A drone's arm is a tube with a 32 mm bore that opens into a sealed pod with the motor's electronics. Damp and dust that get into the tube must not reach the pod, though three leads pass from one to the other: two of 4 mm, 5.5 mm either side of the tube's middle, and one of 2 mm, 12 mm to the side, all 2 mm above the axis. The leads are threaded through before their ends are soldered, nothing loads the seal but their slight pull, and 12,000 are wanted a year.

There is no pressure to hold, only damp and dust to stop, so a flat disc is enough. I cut it from 3 mm EPDM sheet with a steel-rule die, which makes outline and holes in one stroke and needs no mould.

The disc is 32.6 mm across for the 32 mm bore, so it is squeezed by 0.3 mm all round and stays where it is pushed. The holes are 3.8 and 1.8 mm, each 0.2 mm under its lead, and grip the insulation.

At least 3 mm of rubber remains between neighbouring holes and between the thin lead and the rim, so the die leaves no weak strip. There is no slit from hole to edge: the leads are threaded before soldering, and a slit would be a leak.

The part in OpenSCAD (millimetres):

```openscad
// Lead bung. z runs along the tube, and -x points up.

$fn = 96;

TUBE_D = 35;
TUBE_WALL = 1.5;
ARM_LEADS = [[-5.5, 4], [5.5, 4], [12, 2]];  // y and diameter of the black, the red and the servo lead
ARM_LEAD_Z = 2;
BUNG_THICK = 3;
BUNG_GRIP = 0.3;

module plan() {
    circle(TUBE_D / 2 - TUBE_WALL + BUNG_GRIP);
}

module disc() {
    linear_extrude(BUNG_THICK)
        difference() {
            plan();
            for (lead = ARM_LEADS)
                translate([-ARM_LEAD_Z, lead[0]])
                    circle(lead[1] / 2 - 0.1);
        }
}

disc();
```
